Fifty gaskets a year are needed to close the gap between a spin coater's lid and the nozzle drive's housing on top of it. The housing is flushed with a little nitrogen, which should not escape under its walls.

Positions are in mm from the lid's centre, on its flat top:

- The housing's feet hold its walls 2 mm above the lid and take the screws' force. The feet begin at x = ±155.5.
- End walls: x = 145 to 155 on both sides. Rear wall: y = 44 to 52, outer corners R8. Front pane: y = -26 to -22.
- The lid's window meets its clamping ring in a narrow circular joint at radius 148. Where this joint runs inside the housing, it must be covered against dust and drips.
- A raised rim round the nozzles' slot, x = -50 to 143 and y = ±7, must stay free.
- Indoors at room temperature; stray drops of process liquid are possible.

The gasket has to fill a fixed 2 mm gap under three walls and a pane. I use closed-cell foam 3 mm thick, so the feet let it be squeezed by a third, (3 - 2) / 3. Closed cells neither soak up drops nor let the nitrogen through.

It is laser-cut from sheet in one piece, so no corner has a joint that could leak, and 50 a year need no cutting die. The outline is 310 x 79 mm. It ends 0.5 mm short of the feet, and at the front it shows 1 mm before the pane.

The opening follows the walls' inner faces, 290 x 66 mm, but is also kept within a radius of 146 mm. With square corners, the window's joint would lie bare in both rear corners: at y = 44 it is at x = √(148² - 44²) = 141.3, inside the end wall's face at 145. The foam now reaches in to 139.2 there and covers it. At the slot's right-hand end, 2 mm remain to the raised rim.

The part in build123d (millimetres):

```python
"""Dispenser gasket. z counts from the lid's underside, so the lid's flat top, on which the gasket lies, is at z = 120."""

from build123d import *

LID_T = 120
WINDOW_R = 148
BOX_HALF, BOX_END, BOX_FRONT, BOX_BACK, BOX_WALL = 155, 10, -22, 44, 8
BOX_CORNER = 8
PANE_T = 4
GASKET_T = 3


def both_sides(*half):
    """The corners of an outline's right half, and their mirror images."""
    return [*half, *[(-x, *rest) for x, *rest in reversed(half)]]


def contour(*corners):
    """A polygon; a third number rounds that corner."""
    with BuildSketch() as shape:
        with BuildLine():
            Polyline(*[c[:2] for c in corners], close=True)
        make_face()
        for c in corners:
            if len(c) == 3:
                fillet(shape.vertices().sort_by_distance((*c[:2], 0))[0], c[2])
    return shape.sketch


def box_plan(z, half, *front):
    """The dispenser from above; front: its y, and the radius of its corners there if they are round."""
    return Pos(0, 0, z) * contour(*both_sides((half, *front), (half, BOX_BACK + BOX_WALL, BOX_CORNER)))


outline, inside = box_plan(LID_T, BOX_HALF, BOX_FRONT - PANE_T - 1), BOX_HALF - BOX_END
with BuildPart() as gasket:
    extrude(outline, GASKET_T, dir=(0, 0, 1))
    with BuildSketch(Plane.XY.offset(LID_T)):
        with Locations((0, BOX_FRONT)):
            Rectangle(2 * inside, BOX_BACK - BOX_FRONT, align=(Align.CENTER, Align.MIN))
        Circle(WINDOW_R - 2, mode=Mode.INTERSECT)  # it covers the joint of window and ring
    extrude(amount=GASKET_T, mode=Mode.SUBTRACT)

result = gasket.part
```
